This gear turns a 480 mm show wheel at 25 rpm, three times slower than its motor pinion. It sits against the flange of an aluminium hub, which offers a pilot 38 mm across and 4.2 mm high and four M3 threads, 6 mm deep, evenly spaced on a 51 mm circle. The brass pinion has 20 teeth of module 1.5 and 20° pressure angle; its axis is 60 mm from the hub's, and its teeth reach from 0.3 mm behind the flange's plane to 9.7 mm in front of it. Fixed parts begin 16 mm in front of the flange. The torque is 1.5 N m in steady running and 2.7 N m at peak, in both directions, indoors and without lubrication. One a year.

A third of the pinion's speed means 60 teeth, and 1.5 × (60 + 20) / 2 gives the 60 mm centre distance. The pitch circle is 90 mm.

Acetal runs dry against brass. At peak the tooth force is 2.7 / 0.045 = 60 N. On a 9 mm face, with a form factor of 0.42, the root stress is 60 / (9 × 1.5 × 0.42) = 11 MPa, which acetal carries easily. The 9 mm face also lies within the pinion's length.

For a single gear, hobbing a turned blank needs no mould. It is hobbed on its own bore, so the teeth run true to the 38.05 mm hole that centres the gear on the pilot. The four screws only clamp and drive. Each tooth is thinned by 0.15 mm, so the mesh stays free if the plastic swells. A plain disc is enough, as nothing asks for a lighter web.

The part in CadQuery (millimetres):

```python
"""Gear wheel."""

import math
import cadquery as cq

M3_CLEAR = 3.4
HUB_D = 38
HUB_PCD = 51
GEAR_SCREW_ANGLES = (45, 135, 225, 315)
MODULE = 1.5
WHEEL_TEETH = 60
BACKLASH = 0.15
GEAR_W, GEAR_BORE = 9, HUB_D + 0.05


def polar(radius, angles):
    """Places on a circle, clockwise from the top."""
    return [(radius * math.sin(math.radians(a)), radius * math.cos(math.radians(a))) for a in angles]


def steps(count, first=0):
    return [first + k * 360 / count for k in range(count)]


def gear_outline(module, teeth):
    """Involute teeth of 20 degrees, the first one on +x."""
    pitch, pressure = module * teeth / 2, math.radians(20)
    base, root, tip = pitch * math.cos(pressure), pitch - 1.25 * module, pitch + module
    start = max(base, root)
    middle = (start + tip) / 2

    def flank(radius):
        roll = math.acos(min(base / radius, 1))
        return math.degrees((math.pi * module / 2 - BACKLASH) / (2 * pitch) + math.tan(pressure) - pressure - math.tan(roll) + roll)

    def at(radius, angle):
        return (radius * math.cos(math.radians(angle)), radius * math.sin(math.radians(angle)))

    outline = cq.Workplane("XY").moveTo(*at(root, -flank(start)))
    for a in steps(teeth):
        if start > root:
            outline = outline.lineTo(*at(start, a - flank(start)))
        outline = (
            outline
            .threePointArc(at(middle, a - flank(middle)), at(tip, a - flank(tip)))
            .threePointArc(at(tip, a), at(tip, a + flank(tip)))
            .threePointArc(at(middle, a + flank(middle)), at(start, a + flank(start)))
        )
        if start > root:
            outline = outline.lineTo(*at(root, a + flank(start)))
        outline = outline.threePointArc(at(root, a + 180 / teeth), at(root, a + 360 / teeth - flank(start)))
    return outline.close()


result = (
    gear_outline(MODULE, WHEEL_TEETH)
    .extrude(GEAR_W)
    .faces(">Z")
    .workplane(origin=(0, 0, 0))
    .hole(GEAR_BORE)
    .pushPoints(polar(HUB_PCD / 2, GEAR_SCREW_ANGLES))
    .hole(M3_CLEAR)
)
```
